Half of a pool cleaner's hull, with half of its carrying handle; a right half closes it on the mid-plane. The central pipe leans at 45°. Along its axis, u runs up from where it crosses the axis of the foot, 17 mm over the floor; w is square to it, up and back. The foot's collar reaches 30.2 mm over the floor, and the cover's ring begins at u = 433. The pipe is 57.5 mm across at u = 98, 44.1 at 245 and 41.6 at 362. It has lugs 3 mm thick on the mid-plane, with 6.3 mm eyes at (u, w) = (45, 37.4), (98, 37.5), (245, 37.5), (362, 35.6) and (188, -60). Screws of 3.5 x 13 mm come from the right there, and at (311, -112.5) and (386, -58), with heads seated 3.7 mm before the mid-plane.

A steel bar, 18 x 34 mm, lies across at (20, 42). A side fin has three tongues, 14 x 2.5 mm, at u = 18, 66 and 112. The cover's two hooks on this side have slots at (125, 19) and (305, 25). A hand lifts this half with 125 N. The hull must flood and drain; 30,000 a year, for sun and chlorine.

The hull is a 2.5 mm ASA shell, moulded with a straight pull. Every slot, boss and rib runs square to the mid-plane, so the tool needs no slides.

Bosses with pilot holes of about 2.8 mm take the screws, which reach 9.3 mm past the mid-plane. Spigots of 6 mm on their ends locate the pipe's lugs and the right half. Three cradle ribs, 1.3 mm thick, are drawn onto the pipe, so the hull cannot rattle.

The handle loops out from the barrel and leaves about 70 mm for the hand at its deepest. Its grip, over both halves, is about 26 mm wide and 22 mm deep. It is hollow, and blended into the barrel with a 3.5 mm radius where the lifting load enters.

Five gill slots flood and drain the hull. A ledge covers the fin's root, with three slots beneath for its tongues. Two nibs catch the cover's hooks, and a pocket traps the bar with 0.25 mm at its end.

The model, in FreeCAD:

```python
"""Left half."""

import math
import FreeCAD as App
import Part
from FreeCAD import Vector

LEAN = 45
AXIS_Z = 17  # where the tube axis crosses the axis of the foot
COS, SIN = math.cos(math.radians(LEAN)), math.sin(math.radians(LEAN))
BODY = App.Placement(Vector(0, 0, AXIS_Z), App.Rotation(Vector(-COS, 0, SIN), Vector(0, -1, 0), Vector(SIN, 0, COS), "ZXY"))
DRAFT, PIN_DRAFT, RIB_DRAFT = (math.tan(math.radians(angle)) for angle in (1.5, 0.7, 0.55))
SHELL_Z = 30.6  # lower edge of halves and cover, just over the collar
NECK_U = 433  # where the halves meet the ring of the cover
WALL = 2.5
BARREL = [(-45, 35, 6, 42, -33), (20, 37, 6, 45, -33.5), (70, 39, 6, 45.5, -35), (150, 42, 6, 45.5, -38.5), (220, 42.5, 7, 45.5, -37),
          (290, 41, 8, 45.5, -31.5), (340, 38.5, 7.5, 45, -32.5), (390, 35, 4, 40, -33), (440, 30.5, -0.5, 29.5, -30.5)]
HANDLE = [(45, -26, 12, -6, 0), (70, -36, 11, -6, 0), (99, -44, 10, -6, 0), (128, -52.5, 8, -9, -2), (156, -63, 6.5, -21, -9), (195, -82.5, 5, -47.5, -26),
          (236, -103.5, 5, -74.5, -57.5), (262, -114.5, 5, -90.5, -82), (286, -121.5, 5, -103.5, -97.5), (310, -124.5, 5, -108, -102.5), (332, -121.5, 5, -101.5, -96.5), (348, -114.5, 5, -90, -85),
          (361, -105.5, 5.5, -75.5, -68.5), (373, -95, 6.5, -57, -48), (381, -86.5, 7, -37, -25), (388, -78.5, 8.5, -19, -10), (400, -65, 10.5, -8, -1), (416, -47, 14, -5, 1), (431, -28.5, 17, -3, 2)]
GRIP_HALF, GRIP_GROWTH = 12, 18.5  # half width at the elbow, and what it gains up to the barrel
ELBOW, ELBOW_W, ROOT_W = min(HANDLE, key=lambda row: row[1])[:2], -120, -12
BLEND, INNER_BLEND = 3.5, 4.5
LEDGE = [(-28, 50.5, 36.5, 0, 21), (-8, 51, 30, 0, 21), (24, 49.5, 19, 0, 21), (51, 47, 7.5, 0, 21), (64, 45.5, 1.5, 0, 21), (85, 42.5, -8.5, 5, 20), (105, 39, -19, 8, 17),
         (132, 34.5, -34, 8, 13), (152, 30.5, -45.5, 6, 10), (158, 27.5, -48.5, 4, 9), (163, 20, -51.5, 2, 9)]
LEDGE_H, LEDGE_LIP = 5, 3.5
GILLS = [((404.5, -29.5), (407, -18), (389, -10.5)), ((394.5, -35.5), (396, -22.5), (373.5, -15)),
         ((151, -32), (143, -15), (184, -7.5)), ((136, -23), (129.5, -7), (160, -2.5)), ((120, -11), (115.5, 0), (138, 2))]
GILL_TIP, GILL_KNEE = 1.1, 7.5
CRADLES, CRADLE_T = [98, 245, 362], 1.3  # u of the ribs that the screws draw onto the outer pipe, and their thickness
DECK_SCREWS, DECK_DROP = [45, *CRADLES], 8  # u of the screws under the cover, and their depth under the deck
GRIP_SCREWS = [(188, -60), (311, -112.5), (386, -58)]  # (u, w) of the plugged screws in the right side
LUG_T = 3
PILOT_D = 2.8
BOSS_D = 7.4
SPIGOT_D = 6
SPIGOT_H = 1.2
LUG_BOSS_D = 8.6  # the left bosses that bear on a lug
BALLAST_AT, BALLAST_D, BALLAST_L, BALLAST_PLAY = (20, 42), 18, 34, 0.25  # just over the foot, so that the weight under water falls within the wear ring that the foot stands on
CATCHES = [(125, 28, 17, 27.8, 37), (305, 23, 23, 32.9, 40)]
HOOK_W = 14
HOOK_T = 1.7
HOOK_PLAY = 0.2
NIB_W = 5
NIB_H = 3.5
HOOK_SHIFT, COVER_SLIDE = (HOOK_W - NIB_W) / 2, NIB_W + 1  # the cover comes free this far up the axis
FIN_GAP, FIN_T = 0.45, 2.5
TONGUES = [18, 66, 112]
TONGUE_W = 14
STOP_U = 56.7
PIPE_BORE = [(STOP_U, 26.55), (181, 25.3), (202, 19.9), (420, 17.6)]  # (u, radius)
PIPE_WALL = 2.6


def curve(rows):
    """The sizes at any station, on smooth curves that pass through the rows and never overshoot them."""
    steps = [b[0] - a[0] for a, b in zip(rows, rows[1:])]
    rates = [[(q - p) / h for p, q in zip(a[1:], b[1:])] for a, b, h in zip(rows, rows[1:], steps)]
    slopes = [rates[0], *([2 * p * q / (p + q) if p * q > 0 else 0 for p, q in zip(a, b)] for a, b in zip(rates, rates[1:])), rates[-1]]

    def at(u):
        k = min(max(sum(r[0] <= u for r in rows) - 1, 0), len(steps) - 1)
        t, h = (u - rows[k][0]) / steps[k], steps[k]
        return [(1 + 2 * t) * (1 - t) ** 2 * a + t * (1 - t) ** 2 * h * p + t * t * (3 - 2 * t) * b + t * t * (t - 1) * h * q
                for a, b, p, q in zip(rows[k][1:], rows[k + 1][1:], slopes[k], slopes[k + 1])]

    return at


barrel_at, handle_at, ledge_at = map(curve, (BARREL, HANDLE, LEDGE))


def through(section, rows, step, start=0, end=0):
    """A smooth solid lofted through section(u), at even steps from start after the first row to end before the last."""
    first, last, sizes = rows[0][0] + start, rows[-1][0] - end, curve(rows)
    fine = [first + (last - first) * k / 400 for k in range(401)]
    run = [0]
    for a, b in zip(fine, fine[1:]):
        run.append(run[-1] + math.hypot(b - a, 0.4 * max(abs(q - p) for p, q in zip(sizes(a), sizes(b)))))
    least, place = round(run[-1] / step), curve(list(zip(run, fine)))
    for count in range(least, least + 12):
        solid = Part.makeLoft([section(place(run[-1] * k / count)[0]) for k in range(count + 1)], True, False, False, 8)
        if all(e.Curve.Degree <= 3 for e in solid.Edges if isinstance(e.Curve, Part.BSplineCurve)):  # a higher degree ripples at the ends
            break
    return solid


def spline(points):
    """The spline that these points control."""
    degree = min(len(points) - 1, 3)
    spans = len(points) - degree
    bspline = Part.BSplineCurve()
    bspline.buildFromPolesMultsKnots(points, [degree + 1] + [1] * (spans - 1) + [degree + 1], [float(k) for k in range(spans + 1)], False, degree)
    return bspline.toShape()


def outline(u, *runs):
    """A closed section at u. Each run is a corner or the control points of a spline, in (y, w); straight lines join the runs."""
    edges = []
    for run, following in zip(runs, runs[1:] + runs[:1]):
        if len(run) > 1:
            edges.append(spline([Vector(u, y, w) for y, w in run]))
        edges.append(Part.makeLine(Vector(u, *run[-1]), Vector(u, *following[0])))
    return Part.Wire(edges)


def post(at, d, y0, y1, draft=PIN_DRAFT):
    """A drafted boss or pin along y at (u, w), d across at y0."""
    cone = Part.makeCone(d / 2, d / 2 + draft * (y1 - y0), y1 - y0)
    turn = App.Rotation(Vector(-1, 0, -1), Vector(-1, 0, 1), Vector(0, 1, 0), "ZXY")  # keeps the seam clear of ribs and deck
    return cone.transformed(App.Placement(Vector(at[0], y0, at[1]), turn).toMatrix())


def bar(corners, y0, y1, draft=PIN_DRAFT):
    """A drafted rib or window along y, with these corners (u, w) at y0."""
    u, w, grow = *(sum(c) / len(corners) for c in zip(*corners)), draft * (y1 - y0)
    near = [Vector(a, y0, b) for a, b in corners]
    far = [Vector(a + math.copysign(grow, a - u), y1, b + math.copysign(grow, b - w)) for a, b in corners]
    return Part.makeLoft([Part.makePolygon(points + points[:1]) for points in (near, far)], True, True)


def oblong(u, length, low, high):
    return [(u - length / 2, low), (u + length / 2, low), (u + length / 2, high), (u - length / 2, high)]


def below(z):
    """Everything under that height over the floor, in BODY."""
    return Part.makeBox(400, 400, 150, Vector(-200, -200, z - 150)).transformed(BODY.inverse().toMatrix())


def barrel(wall=0):
    def section(u):
        half, mid, deck, belly = barrel_at(u)
        past = 2  # the oval is centred past the parting, which gives deck and belly their draft
        a, up, down = half + past - wall, deck - mid - wall, mid - belly - wall
        quarter = [(0, 1), (0.175, 1), (0.523, 0.906), (0.906, 0.523)]
        return outline(u, [(a * y - past, mid + up * w) for y, w in quarter] + [(1.047 * a - past, mid)] + [(a * y - past, mid - down * w) for y, w in quarter[::-1]])

    return through(section, BARREL, 25, start=wall, end=-wall)


def grip_half(u, w):
    """Half width of the handle, which tapers from the barrel to the elbow."""
    return (GRIP_HALF + GRIP_GROWTH * (max(w - ELBOW_W, 0) / (ROOT_W - ELBOW_W)) ** 1.5) * (1 + (barrel_at(u)[0] - BARREL[1][1]) / 55)


def handle(wall=0):
    def inside(u, column, way):
        return way * max(way * handle_at(u + wall * math.sin(k / 10))[column] + wall * math.cos(k / 10) for k in range(-15, 16))

    def section(u):
        past, corner = 3 + wall / 5, handle_at(u)[1] - 0.6 * wall
        edge, crown = inside(u, 0, 1), inside(u, 3, -1)
        cheek = inside(u, 2, -1) + 0.4 * wall
        side = [(grip_half(u, w) - wall, w) for w in (edge + corner + (cheek - edge - corner) * k / 3 for k in range(4))]
        low, high = side[0][0], side[-1][0]
        return outline(u, [(-past, edge - 0.05 * past), (low - corner, edge + 0.05 * (low - corner)), (low - 0.25 * corner, edge + 0.05 * low + 0.1 * corner), *side],
                       [(0.85 * high, cheek + 0.36 * (crown - cheek)), (0.45 * high, crown - 0.05 * high), (-past, crown + 0.05 * past)])

    return through(section, HANDLE, 5.5, start=wall, end=1.5 * wall)


def barrel_and_handle(wall=0):
    """The two as one, blended where they meet; inside, only the sharp lower junction needs it."""
    pair = barrel(wall), handle(wall)
    both = pair[0].fuse(pair[1])
    last = ELBOW[0] if wall else HANDLE[-2][0]

    def at_junction(edge):
        middle = edge.valueAt(edge.getParameterByLength(edge.Length / 2))
        return middle.x < last and middle.y > 0 and all(Part.Vertex(middle).distToShape(s)[0] < 0.01 for s in pair)

    return both.makeFillet(INNER_BLEND if wall else BLEND, [e for e in both.Edges if at_junction(e)])


def ledge(wall=0):
    def section(u):
        y, w, rise, depth = ledge_at(u)
        seat, top, low = y - LEDGE_LIP, w + LEDGE_H, w - FIN_GAP - FIN_T
        if wall:
            return outline(u, [(seat - wall, top - 2.8 + 0.1 * rise), (y - 12, top - 2.4 + rise), (8, top + 1 + 1.2 * rise)], [(8, w - depth + 3.5), (y - 14, w - 0.3 * depth - 2), (seat - wall, low - 0.8)])
        nose = [(y - 1, w + 0.1), (y + 0.7, w + 0.6), (y + 0.7, top - 1), (y - 2, top), (y - 6, top + 0.1 + 0.35 * rise), (y - 11, top + 0.5 + 1.3 * rise), (5, top + 4 + 1.4 * rise)]
        return outline(u, nose, [(5, w - depth), (y - 13, w - 0.35 * depth - 4.5), (seat + 0.1, low - 2)], [(seat, w)])

    return through(section, LEDGE, 5, start=0.4 * wall, end=4 * wall)


def gill(short_tip, knee, long_tip):
    """A slot shaped like a boomerang, widest at the knee."""
    a, k, b = (Vector(u, 0, w) for u, w in (short_tip, knee, long_tip))
    inward = ((a - k).normalize() + (b - k).normalize()).normalize()
    across = [Vector(0, 1, 0).cross(tip - k).normalize() for tip in (a, b)]
    across = [n if n.dot(inward) > 0 else n * -1 for n in across]
    wires = []
    for y in (15, 48):
        grow, up = (y - 15) * PIN_DRAFT, Vector(0, y, 0)
        sides = []
        for way, reach in ((-1, 0.4 * GILL_KNEE + grow), (1, 0.6 * GILL_KNEE + grow)):
            off = [n * (way * (GILL_TIP / 2 + grow)) for n in across]
            ends = [tip + (tip - k).normalize() * grow + o for tip, o in zip((a, b), off)]
            sides.append([p + up for p in (ends[0], (a + k) * 0.5 + off[0] * 1.8, k + inward * (way * reach), k + (b - k) * 0.3 + off[1] * 1.4, ends[1])])
        one, other = sides
        wires.append(Part.Wire([spline(one), Part.makeLine(one[-1], other[-1]), spline(other[::-1]), Part.makeLine(other[0], one[0])]))
    return Part.makeLoft(wires, True, True)


def fin_seat(u):
    return ledge_at(u)[0] - LEDGE_LIP


def tongue_slot(u):
    ends = [(a, ledge_at(a)[1] - FIN_GAP) for a in (u - TONGUE_W / 2 - 0.2, u + TONGUE_W / 2 + 0.2)]
    seat = fin_seat(u)
    return bar([(a, w - FIN_T - 0.15) for a, w in ends] + [(a, w + 0.15) for a, w in ends[::-1]], seat - 6, seat + 3, 0)


def pipe_radius(u):
    (u0, r0), (u1, r1) = next(pair for pair in zip(PIPE_BORE, PIPE_BORE[1:]) if u <= pair[1][0])
    return r0 + (r1 - r0) * (u - u0) / (u1 - u0) + PIPE_WALL


def boss_face(at):
    """How far the bosses of a screw stand back from the parting."""
    return LUG_T / 2 if at in LUGS else 0


SCREWS = [(u, barrel_at(u)[2] - DECK_DROP) for u in DECK_SCREWS] + GRIP_SCREWS
LUGS = SCREWS[:len(DECK_SCREWS) + 1]


def half_outside():
    """What both halves have outside, drawn on the left."""
    part = barrel_and_handle().fuse(ledge())
    part = part.fuse(post(BALLAST_AT, BALLAST_D + 2 * WALL, -2, BALLAST_L / 2 + WALL, -PIN_DRAFT))
    part = part.cut(below(SHELL_Z))
    part = part.common(Part.makeBox(600, 100, 300, Vector(NECK_U - 0.2 - 600, 0, -150)))
    part = part.cut([gill(*g) for g in GILLS])
    part = part.cut([tongue_slot(u) for u in TONGUES])
    return part.cut([bar(oblong(u + HOOK_SHIFT + COVER_SLIDE / 2, HOOK_W + COVER_SLIDE + 1.4, low, high), 8, 40) for u, _, _, low, high in CATCHES])


def up_to_wall(core, at, depth, hollow):
    """The core at (u, w), which past this depth stays within the hollow."""
    beyond = Part.makeBox(30, 60, 30, Vector(at[0] - 15, depth, at[1] - 15)).cut(hollow)
    return core.cut(beyond)


def left_room(hollow):
    """The room inside the left half, less cradles, nibs, bosses and the seat of the ballast."""
    fittings = []
    for u in CRADLES:
        top = barrel_at(u)[2] - (DECK_DROP if u == CRADLES[0] else 0)  # the first rib ends in its boss, the others reach the deck
        rib = bar(oblong(u, CRADLE_T, -pipe_radius(u) - 2, top), LUG_T / 2 + 0.3, 50, RIB_DRAFT)
        fittings.append(rib.cut(Part.makeCylinder(pipe_radius(u), 10, Vector(u - 5, 0, 0), Vector(1, 0, 0))))
    for u, y, catch, _, _ in CATCHES:
        fittings.append(bar(oblong(u, NIB_W, catch, catch + NIB_H), y - 0.5, y + 15))
        fittings.append(bar(oblong(u + HOOK_SHIFT + 1, HOOK_W - 3, catch + 1, catch + 2.2), y + HOOK_T + HOOK_PLAY, y + 15))  # the hook bears on this shelf, which centres the cover
    fittings.append(post(BALLAST_AT, BALLAST_D + 3.4, 8, 36))
    bosses = [post(at, LUG_BOSS_D if at in LUGS else BOSS_D, boss_face(at), 32) for at in SCREWS]
    bosses += [bar(oblong(u, 1.4, w, w + DECK_DROP), LUG_T / 2 + 1, 30) for u, w in SCREWS[:1]]
    ballast_pocket = post(BALLAST_AT, BALLAST_D + 0.9, -2, 37, -PIN_DRAFT)
    ballast_pocket = up_to_wall(ballast_pocket, BALLAST_AT, BALLAST_L / 2 + BALLAST_PLAY, hollow)
    return hollow.cut(fittings).cut(bosses).fuse(ballast_pocket)


def pilot(at, hollow):
    """The hole for a screw, cored down to the wall."""
    return up_to_wall(post(at, PILOT_D + 0.1, -2, 33, -RIB_DRAFT), at, 5, hollow)


def spigots():
    """The ends of the left bosses, which locate the right half and the lugs of the pipe."""
    return [post(at, SPIGOT_D, -SPIGOT_H, boss_face(at) + 0.5) for at in SCREWS]


hollow = barrel_and_handle(WALL).fuse(ledge(WALL))
part = half_outside().cut(left_room(hollow))
part = part.fuse(spigots())
part = part.cut([pilot(at, hollow) for at in SCREWS])

result = part.removeSplitter()
Part.show(result)
```
